- Function: bring charging current from a contact plate under a robot cart up to a cable lug above, through an insulating plastic block.
- Current: 80 A for an hour at a time. One post may have to carry all of it.
- Block: 12 mm thick, with a 14.5 mm hole for the post. The heads of its own fixing screws stand 5 mm above it, and the cable must pass over them.
- An M8 screw runs up through contact plate, post and lug, and a nut clamps them. The joint must not loosen when the plastic creeps.
- Lug: M8 ring, 14 mm wide.
- Damp air near the floor.
- Quantity: 1200 a year.

Plastic creeps under a clamped screw, and a loose joint at 80 A gets hot. So the post takes the clamp as well as the current. Its shank is 12.3 mm long in a 12 mm block: the metal parts meet first, and the head stops 0.3 mm above the plastic.

It is turned from copper and nickel-plated, so that the joint faces don't tarnish in damp air. The shank is 14 mm across with a 9 mm bore for the screw. That leaves π/4 × (14² − 9²) = 90 mm² of copper, under 1 A/mm² even if one post carries everything.

The head is 20 mm across, so the 14 mm lug lies wholly on it, and its shoulder keeps the post from dropping through the block. It is 12 mm high and lifts the lug and its cable over the block's screw heads.

The model, in CadQuery:

```python
"""Contact post. Carries the current and the clamp through the block, so that no plastic lies in the joint."""

import cadquery as cq

CHARGE_BLOCK = (200, 124, 12)
CONTACT_POST = (14, 20, 12)  # shank, head, height of the head
POST_TOP = CHARGE_BLOCK[2] + 0.3 + CONTACT_POST[2]
CLEAR = {3: 3.4, 4: 4.5, 5: 5.5, 6: 6.6, 8: 9, 10: 11, 16: 17.5}  # ISO 273, medium

lead_in = 0.6

shank, head, height = CONTACT_POST

shank_body = cq.Workplane("XY").circle(shank / 2).extrude(POST_TOP - height).faces("<Z").edges().chamfer(lead_in)

result = (
    cq.Workplane("XY", origin=(0, 0, POST_TOP - height))
    .circle(head / 2)
    .extrude(height)
    .edges("%CIRCLE")
    .chamfer(lead_in)
    .union(shank_body)
    .faces(">Z")
    .workplane(origin=(0, 0, POST_TOP))
    .hole(CLEAR[8])
    .edges("%CIRCLE")
    .edges(cq.selectors.RadiusNthSelector(0))
    .chamfer(lead_in)
)
```
